This is the top of a small indoor robot chassis. Users bolt 4 kg of equipment to it with M3 bolts at 20 mm pitch, on a flat of at least 350 × 230 mm. It also screens the sides to within 80 mm of the floor, where hands may push with 200 N.

Datum: centre of its underside, 166 mm above the floor.

- M3 threads below: (±47.5, ±140) and (±99.5, ±12).
- Steering axes: (±89, ±140). Each has a bearing holder with two M3 threads 20 mm apart on a 45° line, the outboard one nearer mid-length. A 9 mm screw head there rises 0.5 mm above the datum and needs a key from above.
- Tyres: 130 × 49 mm, 36 to 38 mm outboard of those axes, with 16 mm of lift, steering 58° in and 30° out.
- Wiring within 90 mm fore and aft of centre must be reachable.

Overall width: 340 mm at most. We need 150 a year.

One sheet can be both top and side screens, so I laser cut it from 5052-H32, bend both skirts down and powder coat it.

The 200 N push sets the thickness. At the skirt's root it gives 200 × 93/(250 × 2²/6) = 112 MPa in 2 mm sheet, against a yield of about 193; 1.5 mm would reach 198. Two millimetres also takes an M3 countersink, 1.7 mm deep, so all 16 screws lie flush under the equipment.

The flat is 400 × 258 mm with clipped corners. Each skirt bends through 80°, which makes the part 306 mm wide, and ends 73 mm above the floor. It narrows from 250 mm at the top to 60 mm at its tip, because the steered tyres swing past both ends.

Two windows, 92 × 65 mm, reach the wiring. Beside them lie six rows of ten bolt holes. An 11 mm eye over each steering axis clears the screw head and admits the key. Two small T-shaped slots lie near the front.

The model, in build123d:

```python
"""Deck."""

import math
from typing import NamedTuple
from build123d import *

KINGPIN_X = 89
AXLE_Y = 140
DECK_T = 2
CLEAR = {2.5: 2.9, 3: 3.4}
SINK = 2.24 * 3  # ISO 10642 M3
DOWN, UP = (0, 0, -1), (0, 0, 1)


class Bore(NamedTuple):
    at: tuple
    along: tuple
    d: float
    depth: float
    sink: float = 0
    tap: float = 0
    thread: float = 0
    ream: bool = False
    blind: bool = False


def sunk(at, along, depth):
    return Bore(at, along, CLEAR[3], depth, SINK)


def four(x, y):
    return [(sx * x, sy * y) for sy in (-1, 1) for sx in (1, -1)]


def pair(x, y):
    return [(x, y), (-x, y)]


def both_sides(half):
    """An outline from its right half."""
    return half + [(-x, y) for x, y in reversed(half)]


def both_ends(quarter):
    """The right half of an outline from its upper quarter."""
    return [(x, -y) for x, y in reversed(quarter)] + quarter


DECK_W, DECK_L, DECK_CLIP, DECK_CORNER_R = 258, 400, 19, 3
SKIRT_X, SKIRT_L, SKIRT_H, SKIRT_STRAIGHT, SKIRT_BEND, SKIRT_R = 133, 250, 93, 7, 80, 2
SKIRT_KNEE, SKIRT_KNEE_R = (22, 100), 40
SKIRT_TIP_L = 60
WINDOW_W, WINDOW_L, WINDOW_Y, WINDOW_R = 92, 65, 57.5, 8
GRID, GRID_X, GRID_COLUMNS, GRID_ROWS, GRID_D, GRID_LARGE_D = 20, 53, 3, 10, 3.2, 4.2
GRID_LARGE_ROWS = (0, 8)
KINGPIN_EYE_D = 11
T_SLOT_X, T_HEAD, T_HEAD_Y, T_STEM, T_STEM_Y, T_HOLE_Y = 83.5, (9.5, 5), -105.5, (4, 17), -113.5, (-98, -170)
POST_X = 47.5
HOLDER_SPAN = 20
HOLDER_STEP = HOLDER_SPAN / 2 * math.cos(math.radians(45))
STRUT_TOP_X = 99.5
STRUT_HOLE_Y = 12
HOLDER_SCREWS = four(KINGPIN_X + HOLDER_STEP, AXLE_Y - HOLDER_STEP) + four(KINGPIN_X - HOLDER_STEP, AXLE_Y + HOLDER_STEP)
DECK_SCREWS = four(POST_X, AXLE_Y) + HOLDER_SCREWS
STRUT_TOP_SCREWS = four(STRUT_TOP_X, STRUT_HOLE_Y)
DECK_BORES = [sunk((x, y, DECK_T), DOWN, DECK_T) for x, y in DECK_SCREWS + STRUT_TOP_SCREWS]


def cutter(b):
    """The room that a hole takes, hanging from z = 0."""
    r, top = b.d / 2, (b.tap or b.d) / 2
    mouth = [(b.sink / 2, 0), (top, top - b.sink / 2)] if b.sink else [(top, 0)]
    thread = [(top, -b.thread)] + [(r, -b.thread)] * (b.thread < b.depth) if b.tap else []
    floor = [(r, -b.depth)] * (b.thread < b.depth) + [(0, -b.depth - b.blind * r / math.tan(math.radians(59)))]
    return Solid.revolve(Face(Wire.make_polygon([(x, 0, z) for x, z in [(0, 0), *mouth, *thread, *floor]])), 360, Axis.Z)


def drill(bores):
    """Cuts holes into the part in hand."""
    add([facing(b.at, -Vector(b.along)) * cutter(b) for b in bores], mode=Mode.SUBTRACT)


def facing(at, z_dir, x_dir=None):
    return Plane(at, x_dir=x_dir, z_dir=z_dir).location


def polygon(points, radius=0, plane=Plane.XY):
    """A face with straight sides; radius rounds all corners, or each its own."""
    turn = sum(a[0] * b[1] - b[0] * a[1] for a, b in zip(points, points[1:] + points[:1]))
    with BuildSketch(plane) as face:
        Polygon(*(points if turn > 0 else points[::-1]), align=None)
        for point, r in zip(points, radius if isinstance(radius, list) else [radius] * len(points)):
            if r:
                fillet(face.vertices().sort_by_distance((*point, 0))[0], r)
    return face.sketch


def deck_cutouts():
    columns = [s * (GRID_X + GRID * k) for s in (1, -1) for k in range(GRID_COLUMNS)]
    rows = [GRID * (k - (GRID_ROWS - 1) / 2) for k in range(GRID_ROWS)]
    with BuildSketch() as cutouts:
        with Locations((0, WINDOW_Y), (0, -WINDOW_Y)):
            RectangleRounded(WINDOW_W, WINDOW_L, WINDOW_R)
        with Locations(*[(x, y) for x in columns for y in rows], *pair(GRID, 0), *[p for y in T_HOLE_Y for p in pair(T_SLOT_X, y)]):
            Circle(GRID_D / 2)
        with Locations(*[p for k in GRID_LARGE_ROWS for p in pair(max(columns), rows[k])]):
            Circle(GRID_LARGE_D / 2)
        with Locations(*four(KINGPIN_X, AXLE_Y)):
            Circle(KINGPIN_EYE_D / 2)
        with Locations(*pair(T_SLOT_X, T_HEAD_Y)):
            RectangleRounded(*T_HEAD, 1.5)
        with Locations(*pair(T_SLOT_X, T_STEM_Y)):
            RectangleRounded(*T_STEM, 1.5)
    return cutouts.sketch


def deck_outline():
    with BuildSketch() as outline:
        add(polygon(both_sides(both_ends([(DECK_W / 2, DECK_L / 2 - DECK_CLIP), (DECK_W / 2 - DECK_CLIP, DECK_L / 2)])), DECK_CORNER_R))
        Rectangle(2 * SKIRT_X, SKIRT_L)
    return outline.sketch


def skirt_outline():
    """x runs down the skirt from the end of its bend."""
    half, radii = [(0, SKIRT_L / 2), (SKIRT_STRAIGHT, SKIRT_L / 2), SKIRT_KNEE, (SKIRT_H, SKIRT_TIP_L / 2)], [0, DECK_CORNER_R, SKIRT_KNEE_R, DECK_CORNER_R]
    return polygon(both_ends(half[::-1]), radii + radii[::-1])


bend_axis = Axis((SKIRT_X, 0, -SKIRT_R), (0, 1, 0))
with BuildPart() as skirt:
    with BuildSketch(Plane.YZ.offset(SKIRT_X)):
        Rectangle(SKIRT_L, DECK_T, align=(Align.CENTER, Align.MIN))
    revolve(axis=bend_axis, revolution_arc=SKIRT_BEND)
    leg = (Pos(SKIRT_X, 0) * skirt_outline()).rotate(bend_axis, SKIRT_BEND)
    extrude(leg, DECK_T, dir=Vector(UP).rotate(Axis.Y, SKIRT_BEND))
with BuildPart() as deck:
    extrude(deck_outline(), DECK_T)
    extrude(deck_cutouts(), DECK_T, mode=Mode.SUBTRACT)
    with PolarLocations(0, 2):
        add(skirt.part)
    drill(DECK_BORES)

result = deck.part
```
